A handwheel moves the pellet cutter's slide toward the die and back. You are designing the screw between wheel and slide, 200 a year.

All positions are from the handwheel's outer face:
- Handwheel: 12 mm bore, 26 mm long, with an M5 set screw at 20.
- Flange bearing: inner ring with a 12 mm bore, from 33 to 49. Its own set screw holds the shaft endwise.
- Brass nut on the slide: M12 × 1.75, 32 mm long. Over the full travel it covers everything from 170 to 244.

The slide takes up to 200 N, by hand. It must stay put when the wheel is let go. Steam and wet meal get everywhere, and the wheel has to come off again after years of this.

At 200 N strength decides nothing; fit and rust do. The screw is 12 mm bright S235 rod, 255 mm long, zinc-plated.

The last 100 mm are threaded, from 155 to 255, so the nut stays fully engaged at both ends of its travel. An M12 thread climbs at about 3°, well below the friction angle of steel on brass, so it holds the slide by itself.

The first 55 mm are ground to 11.94 mm. Plain 12 mm rod would not enter the two 12 mm bores once it is plated; this seat leaves room for the zinc and still slides on. It reaches just past the bearing.

Under the wheel's set screw a flat is milled, 10 mm long and 1 mm deep. The screw can't slip round on it, and any burr it raises lies below the seat, so the wheel still pulls off. Both ends have a 1 mm chamfer.

The model, in CadQuery:

```python
"""Lead screw."""

import cadquery as cq

FIT = 0.05  # play of a slip fit, off the shaft
LEAD_D = 12
LEAD_L = 255
LEAD_SEAT_D, LEAD_SEAT = LEAD_D - FIT - 0.01, 55  # ground for bearing and handwheel, with room for the zinc
LEAD_FLAT, WHEEL_SCREW_Z = (10, 1), 20  # length and depth of the flat under the handwheel's set screw

screw = (
    cq.Workplane("XY")
    .circle(LEAD_SEAT_D / 2)
    .extrude(LEAD_SEAT)
    .faces(">Z")
    .workplane()
    .circle(LEAD_D / 2)
    .extrude(LEAD_L - LEAD_SEAT)
    .faces("<Z or >Z")
    .edges()
    .chamfer(1)
)

flat = (
    cq.Workplane("YZ", origin=(LEAD_D / 2 - LEAD_FLAT[1], 0, WHEEL_SCREW_Z))
    .rect(LEAD_D, LEAD_FLAT[0])
    .extrude(LEAD_D / 2)
)

result = screw.cut(flat)
```
